This beam tops the left wall of a brick-built rover and carries two posts of its battery box. Measure from its front end and its foot. It takes a row of eight stud places at 8 mm pitch, the first at 4 mm, but it only rests on studs at 4, 12, 52 and 60; the studs are 4.88 mm across and 1.7 high. Two pins enter from the side at 8 and 40 mm, 5.8 above the foot. A pin's shank is 4.84 across. Its 5.9 mm collar stands 0.6 deep on the outer side, and its lips spread to 5.5 over the last 0.8 of a 7.8 mm depth. Builders want the same side holes at every 8 mm step, and studs on top at 9.6 mm. A child leaning on one corner of the box puts 22 N on one pin. Make 50,000 a year.

The pin at 40 mm is the hard case, since it hangs between supports at 12 and 52. The moment is 22 x 28 x 12 / 40 = 185 N mm. Even at a hole, the two 1.5 mm side walls, 9.6 high, keep a section modulus near 30 mm³, so the stress is about 6 MPa. ABS carries that with ease, and it gives the studs their grip.

Seven holes of 4.9 mm lie between the studs. Each has a 6 mm recess, 0.8 deep, at both faces: one takes the pin's collar, the other lets its lips spread. A 7 mm boss round each hole joins the walls and hangs from the roof. Its underside is 2.3 above the foot, so it clears the studs below.

Posts of 3.2 mm press on the studs along the row, and the walls grip them from the sides. The brick is injection moulded, and a slide from each side forms the holes.

CAD program (FreeCAD, mm):

```python
"""Holed brick 1x8. x runs along it from its middle, so the front end is at x = -32; z runs up from its foot."""

import math
import FreeCAD as App
import Part
from FreeCAD import Vector

PITCH = 8
PLATE = 3.2
BRICK = 3 * PLATE
PLAY = 0.2
WALL = 1.5
ROOF = 1.3
SEAT = 4.8
STUD_D = 4.88
STUD_H = 1.7
STUD_BORE = 3
TUBE_D = 6.5
TUBE_BORE = 4.6
POST_D = 3.2
HOLE_D = 4.9
HOLE_Z = 5.8
HOLE_BOSS = 7
RECESS_D = 6
RECESS_DEPTH = 0.8
MODULE_W = PITCH - PLAY
DRAFT = 0.5
SLANT = math.tan(math.radians(DRAFT))
CORE_DRAFT = 0.75
EDGE = 0.15


def grid(nx, ny, z=0):
    """Points a pitch apart, centred on the z axis."""
    return [
        Vector((i - (nx - 1) / 2) * PITCH, (j - (ny - 1) / 2) * PITCH, z)
        for i in range(nx)
        for j in range(ny)
    ]


def drafted(x0, x1, y0, y1, z0, z1, angle=DRAFT):
    """A square feature that has its full size at z0 and draws in toward z1."""
    draw = abs(z1 - z0) * math.tan(math.radians(angle))
    # how far the low and the high end are drawn in
    low, high = (0, draw) if z1 > z0 else (draw, 0)
    # a wedge narrows along y, so it is made lying down and then stood up
    feature = Part.makeWedge(
        x0 + low, min(z0, z1), -y1 + low, -y1 + high, x0 + high,
        x1 - low, max(z0, z1), -y0 - low, -y0 - high, x1 - high,
    )
    return feature.rotated(Vector(0, 0, 0), Vector(1, 0, 0), 90)


def pin_hole(length):
    """A hole for a pin or an axle along z, about its middle, with a recess at each end."""
    hole = Part.makeCylinder(HOLE_D / 2, length, Vector(0, 0, -length / 2))
    recesses = [
        Part.makeCylinder(RECESS_D / 2, 2 * RECESS_DEPTH, Vector(0, 0, z - RECESS_DEPTH))
        for z in (length / 2, -length / 2)
    ]
    return hole.multiFuse(recesses).removeSplitter()


def stud(hollow=False):
    feature = Part.makeCylinder(STUD_D / 2, STUD_H)
    rim = [e for e in feature.Edges if e.CenterOfMass.z > STUD_H - 0.01]
    feature = feature.makeChamfer(0.2, rim)
    if hollow:
        feature = feature.cut(Part.makeCylinder(STUD_BORE / 2, STUD_H))
    return feature


def underside(long, wide, depth):
    """The room under a piece of long x wide studs, less the tubes or posts that grip the studs below."""
    x, y = (long * PITCH - PLAY) / 2 - WALL, (wide * PITCH - PLAY) / 2 - WALL
    draw = depth * SLANT
    room = drafted(-x, x, -y, y, 0, depth)
    if wide > 1:
        for spot in grid(long - 1, wide - 1):
            room = room.cut(Part.makeCone(TUBE_D / 2, TUBE_D / 2 + draw, depth, spot))
            room = room.fuse(Part.makeCone(TUBE_BORE / 2, TUBE_BORE / 2 - draw, depth, spot))
    elif long > 1:
        for spot in grid(long - 1, 1):
            room = room.cut(Part.makeCone(POST_D / 2, POST_D / 2 + draw, depth, spot))
            if depth > PLATE:
                # above the studs, a web ties a brick's post to the walls
                web = drafted(-0.6, 0.6, -y - 0.5, y + 0.5, depth, STUD_H + 0.4, CORE_DRAFT)
                room = room.cut(web.translated(spot))
    return room


def blank(long, wide, height):
    """The outside of a piece of long x wide studs."""
    x, y = (long * PITCH - PLAY) / 2, (wide * PITCH - PLAY) / 2
    body = drafted(-x, x, -y, y, 0, height)
    top = [e for e in body.Edges if e.CenterOfMass.z > height - 0.01]
    return body.makeChamfer(EDGE, top)


def boss(depth):
    """A boss along y, round below and square above, about the middle of its hole."""
    r, y, top = HOLE_BOSS / 2, -depth / 2, BRICK - HOLE_Z - EDGE
    left, right = Vector(-r, y, 0), Vector(r, y, 0)
    arc = Part.Arc(left, Vector(0, y, -r), right).toShape()
    sides = Part.makePolygon([right, Vector(r, y, top), Vector(-r, y, top), left])
    return Part.Face(Part.Wire([arc] + sides.Edges)).extrude(Vector(0, depth, 0))


long = 8

holes = max(long - 1, 1)
piece = blank(long, 1, BRICK).cut(underside(long, 1, BRICK - ROOF))

# a boss round each hole hangs from the roof
hole_boss = boss(2 * (SEAT / 2 + 0.3))
piece = piece.multiFuse([hole_boss.translated(spot) for spot in grid(holes, 1, HOLE_Z)]).removeSplitter()

hole = pin_hole(MODULE_W).rotated(Vector(0, 0, 0), Vector(1, 0, 0), 90)
for spot in grid(holes, 1, HOLE_Z):
    piece = piece.cut(hole.translated(spot))

hollow_stud = stud(hollow=True)
piece = piece.multiFuse([hollow_stud.translated(spot) for spot in grid(long, 1, BRICK)]).removeSplitter()

result = piece
Part.show(result)
```
